- Holds up the top end of the air cylinder that lifts a guard's side gate.
- It lies level across the outer faces of two posts, 540 apart between centres. The posts are slotted 40 mm profile that takes M8 slot nuts.
- The cylinder hangs midway between the posts, its eye 1,765 above the floor. The eye's inner face is 69 from the posts' outer faces; a spacer on an M8 screw fills whatever this bar leaves.
- The raised gate reaches 1,665 above the floor, in front of the posts.
- Load: 130 N downward at the eye's middle, 77 from the posts.
- The eye's place along the bar is set at assembly, to line up with the gate.
- Quantity: 24 a year.

The eye has to be adjustable sideways, and a slot does that with no extra piece. So the bar is 40 mm slotted profile, 600 mm long, which lets it reach 10 mm past each post. A slot nut in its outer face takes the cylinder's screw anywhere along it.

The load is small: 130 N × 540/4 = 17.6 N m in bending, and 130 N × 57 mm = 7.4 N m of twist about the bar's own axis. A 40 mm section is ample, and with its middle at 1,765 its underside stays 80 mm above the raised gate.

Two 15 mm holes, 30 mm from the ends, go in from the outer face and stop short of the lips at the back. A button screw drops through, bears on those lips and pulls the bar flat against the post. It is sawn, drilled and anodised.

CAD program (CadQuery, mm):

```python
"""Crossbar, drawn on end: its length runs up from z = 0, and its outer face, where the 15 mm holes enter, looks toward -x."""

import cadquery as cq

P, PROFILE_R, CORE_D = 40, 4, 6.8
SLOT_W, LIP, CAVITY_W, CAVITY_DEEP, SLOT_DEEP, VOID, SKIN = 8.3, 4.5, 20, 8.2, 12.2, 5.2, 2.4
ACCESS_D = 15  # a button screw's head goes through the bore and bears on the far lips
INNER_POST_Y = 270
CROSSBAR_L = 600

# Outer profile with its core and corner voids
void_pitch = P - 2 * SKIN - VOID
bar = (
    cq.Workplane("XY")
    .rect(P, P)
    .extrude(CROSSBAR_L)
    .edges("|Z")
    .fillet(PROFILE_R)
)
hollows = (
    cq.Workplane("XY")
    .circle(CORE_D / 2)
    .rarray(void_pitch, void_pitch, 2, 2)
    .rect(VOID, VOID)
    .extrude(CROSSBAR_L)
)
bar = bar.cut(hollows)

# A slot along each side
floor = CAVITY_W / 2 - (SLOT_DEEP - CAVITY_DEEP)
flank = [
    (SLOT_W / 2, P / 2),
    (SLOT_W / 2, P / 2 - LIP),
    (CAVITY_W / 2, P / 2 - LIP),
    (CAVITY_W / 2, P / 2 - CAVITY_DEEP),
    (floor, P / 2 - SLOT_DEEP),
]
slot = (
    cq.Workplane("XY")
    .polyline([(-x, y) for x, y in flank] + flank[::-1])
    .close()
    .extrude(CROSSBAR_L)
)
for angle in (0, 90, 180, 270):
    bar = bar.cut(slot.rotate((0, 0, 0), (0, 0, 1), angle))

# Access bores, from the outer face into the far slot
bores = (
    cq.Workplane("YZ", origin=(-P / 2, 0, 0))
    .pushPoints([(0, CROSSBAR_L / 2 + y) for y in (-INNER_POST_Y, INNER_POST_Y)])
    .circle(ACCESS_D / 2)
    .extrude(P - 8)
)

result = bar.cut(bores)
```
